Each digit of an air-driven therapy glove has a small hand valve in its tube. This is the housing; only its tubes carry it.

Datum: where the tube line (x) crosses the knob's axis (z).

- Tubes: silicone, 8 × 4 mm, one at each end, in line.
- Rubber liner: 8.7 mm across, 6 mm long, centred on the datum. Two ribs on y, 1.8 mm wide, reach 4.9 mm out and must keep it from turning.
- Acetal knob, from above: plug 6 mm, journal 8.25 mm from z = 3.6 up, disc underside at z = 6.7. Below, the plug narrows from z = -3.4 to z = -4.2 into a 4.7 mm tail, which has sprung hooks 5.9 mm across, their shoulders at z = -8.2.
- Under the disc, two lugs 2.4 mm wide and 2 mm deep span 12 mm along y when open. A quarter turn shuts it.
- Stops take 0.5 N m.
- Air: -60 to +120 kPa.
- Neighbouring valves: 15 mm apart.
- 100,000 a year.

I build it as an upright barrel with a barb at each end, 30 mm long overall. The liner's seat is 8.4 mm at mid-height, so the rubber is squeezed by 0.15 mm a side, and two slots hold its ribs. The same bore carries on upward and guides the knob's journal.

Lower down the bore narrows to 5 mm for the tail. It ends at a shoulder at z = -8, where the hooks spring out with 0.2 mm to spare, so the knob needs no screw.

The top is cut away 2 mm deep, except for two opposite quarters that stop the lugs. At 0.5 N m each lug presses with about 50 N at 5 mm radius, some 15 MPa. A belly 14.4 mm across thickens the wall round the liner and still fits the 15 mm spacing.

It is injection-moulded in PP, which slides well on acetal. The mould parts along the tube line, one pin forms the seat and two side pins the air ways.

The part in CadQuery (millimetres):

```python
"""Valve body."""

import math
import cadquery as cq

DRAFT = 1
LEAD_IN = 0.3
BARB_L, BARB_STEM_D, BARB_D, BARB_TIP_D, AIR_D = 5.5, 4.6, 5, 4, 2.5  # for the tube's 4 mm bore
PIN_TAPER = 0.011
BARREL_D, BARREL_TOP, BARREL_BOTTOM, BELLY_D = 12.5, 6.5, -9.5, 14.4
PORT_D, FLANGE_D, FLANGE_T, PORT_X = 7.5, 9.5, 1.2, 9.5
PLUG_D = 6
TAIL_D = 4.7
PLUG_PLAY = 0.3
SEAT_D = 8.4
LINER_L = 6
KEY_W, KEY_R, KEY_PLAY = 1.8, 4.9, 0.3  # two ribs keep the liner's ports in line
STEP_Z, STEP_L = -3.4, 0.8  # top and length of the knob's cone between plug and tail; the bore follows it KNOB_GAP lower
CATCH_Z = -8
RECESS_D = 8
LUG_W = 2.4
LUG_H = 2
KNOB_GAP = 0.2


def turned(outline):
    """A solid of revolution about x, from its (x, radius) outline."""
    return cq.Workplane("XY").polyline(outline).close().revolve(360, (0, 0, 0), (1, 0, 0))


def barb(root, sense, length=BARB_L, over=0):
    """The outline of a barb for 4 mm bore, from its root to its tip."""
    pitch = BARB_L / 2
    ridges = [corner for k in range(1, round(length / pitch)) for corner in ((k * pitch - 0.3, BARB_STEM_D + over), (k * pitch, BARB_D + over))]
    return [(root + sense * x, d / 2) for x, d in ((0, BARB_STEM_D + over), *ridges, (length, BARB_TIP_D))]


def air_pin(mouth, end):
    """An air way that narrows from its mouth."""
    return turned([(mouth, 0), (mouth, AIR_D / 2), (end, AIR_D / 2 - PIN_TAPER * abs(mouth - end)), (end, 0)])


def seat_outline(top):
    """The bore from the catch upward: the tail's guide, the plug's guide, and the liner's seat."""
    tail, plug, floor = (TAIL_D + PLUG_PLAY) / 2, (PLUG_D + PLUG_PLAY) / 2, -LINER_L / 2
    return [(tail, CATCH_Z), (tail + 0.04, STEP_Z - STEP_L - KNOB_GAP), (plug, STEP_Z - KNOB_GAP), (plug, floor), *[(SEAT_D / 2 + z * PIN_TAPER, z) for z in (floor, top)]]


r, draft = BARREL_D / 2, math.tan(math.radians(DRAFT))
half = [(PORT_X - FLANGE_T, PORT_D / 2), (PORT_X - FLANGE_T + 0.1, FLANGE_D / 2), (PORT_X - 0.1, FLANGE_D / 2), *barb(PORT_X, 1)]

barrel = (
    cq.Workplane("XZ")
    .polyline([(0, BARREL_BOTTOM), (r + BARREL_BOTTOM * draft, BARREL_BOTTOM), (r, 0), (r - BARREL_TOP * draft, BARREL_TOP), (0, BARREL_TOP)])
    .close()
    .revolve(360, (0, 0, 0), (0, 1, 0))
    .faces("<Z").edges("%CIRCLE").fillet(1.5)
)
belly = cq.Workplane("XY").sphere(BELLY_D / 2).intersect(
    cq.Workplane("XY").box(2 * BELLY_D, 2 * BELLY_D, 2 * (BARREL_TOP - LUG_H))
)
ports = turned([(-PORT_X - BARB_L, 0), *[(-x, y) for x, y in reversed(half)], *half, (PORT_X + BARB_L, 0)])

# the seat, and the shoulder that the plug's legs catch under
seat = (
    cq.Workplane("XZ")
    .polyline([(0, BARREL_BOTTOM), (RECESS_D / 2, BARREL_BOTTOM), (RECESS_D / 2 - 0.1, CATCH_Z), *seat_outline(BARREL_TOP - 0.5),
               (SEAT_D / 2 + LEAD_IN, BARREL_TOP), (0, BARREL_TOP)])
    .close()
    .revolve(360, (0, 0, 0), (0, 1, 0))
)

key_h = BARREL_TOP + LINER_L / 2
key_draft = 2 * key_h * math.tan(math.radians(DRAFT * 0.6))
keyway = (
    cq.Workplane("XY", origin=(0, 0, -LINER_L / 2))
    .rect(KEY_W + KEY_PLAY, 2 * KEY_R + KEY_PLAY)
    .workplane(offset=key_h)
    .rect(KEY_W + KEY_PLAY + key_draft, 2 * KEY_R + KEY_PLAY + key_draft)
    .loft(ruled=True)
)

# the two lugs' quarter turn
turn = (
    cq.Workplane("XY")
    .box(BARREL_D, BARREL_D, LUG_H, centered=False)
    .translate((LUG_W / 2 - BARREL_D, -LUG_W / 2, BARREL_TOP - LUG_H))
)

result = (
    barrel.union(belly)
    .union(ports)
    .cut(seat)
    .cut(keyway)
    .cut(turn)
    .cut(turn.rotate((0, 0, 0), (0, 0, 1), 180))
)
for sense in (-1, 1):
    result = result.cut(air_pin(sense * (PORT_X + BARB_L), 0))
```
